Four of these hold a servo motor together, which makes 240,000 a year. Measured from the joint between the front casting and a 75 mm aluminium frame, the M3 thread in the casting runs 9 mm forward and the head's seat in the rear casting lies 76.9 mm rearward, at the bottom of a recess 5.8 across and 3.1 deep that a flat gasket partly covers; the way between is a 3.3 mm hole. Each must keep at least 350 N of clamp so that the joints neither slip under 3.82 N m nor open under the shaft's load, and the aluminium round it warms by 70 K.

I want a long, springy screw with plenty of clamp in hand. At 0.55 N m it pulls about 900 N, against the 350 N needed.

It is cold headed from 23MnB4, thread rolled and hardened to class 8.8. Rolling raises the thread from a thinner blank, so the shank stays at 2.68 mm. That slimness helps: the screw stretches nearly 0.06 mm, and a little settling in the joints costs little clamp. Warm aluminium adds at most 11 × 10⁻⁶ × 70 × 205,000 = 158 MPa in the shank, about 890 N. The thread then sees 1790/5.03 = 356 MPa, against a yield of 640.

With 85 mm under the head, 8.1 mm of thread engages in the soft casting and 0.9 mm of thread stays free at the end. The rolled length is 12 mm, so the thread can't run out before the joint closes. The standard cap head, 5.5 across and 3 high, lies 0.1 mm below the gasket's face.

The part in FreeCAD (millimetres):

```python
"""Tie screw. z = 0 is the head's seat, 76.9 rearward of the joint between front casting and frame; the shank points forward, to -z."""

import math

import FreeCAD as App
import Part
from FreeCAD import Vector

TIE_D = 3
TIE_L = 85
TIE_SHANK_D, TIE_ROLLED_L = 2.68, 12  # longer than stock screws, with a rolled thread
CAP_HEAD_D, CAP_HEAD_H, CAP_KEY, CAP_SOCKET, CAP_CHAMFER = 5.5, 3, 2.5, 1.65, 0.3  # ISO 4762, M3

length = TIE_L
shank = TIE_SHANK_D
thread = TIE_ROLLED_L

profile = [
    (0, -length),
    (TIE_D / 2 - CAP_CHAMFER, -length),
    (TIE_D / 2, -length + CAP_CHAMFER),
    (TIE_D / 2, -length + thread),
    (shank / 2, -length + thread),
    (shank / 2, 0),
    (CAP_HEAD_D / 2, 0),
    (CAP_HEAD_D / 2, CAP_HEAD_H - CAP_CHAMFER),
    (CAP_HEAD_D / 2 - CAP_CHAMFER, CAP_HEAD_H),
    (0, CAP_HEAD_H),
]
points = [Vector(r, 0, z) for r, z in profile]
screw = Part.Face(Part.makePolygon(points + points[:1])).revolve(Vector(0, 0, 0), Vector(0, 0, 1), 360)

key_r = CAP_KEY / 2 / math.cos(math.radians(30))
corners = [
    Vector(key_r * math.cos(math.radians(60 * i)), key_r * math.sin(math.radians(60 * i)), CAP_HEAD_H)
    for i in range(6)
]
socket = Part.Face(Part.makePolygon(corners + corners[:1])).extrude(Vector(0, 0, -CAP_SOCKET))

result = screw.cut(socket)
Part.show(result)
```
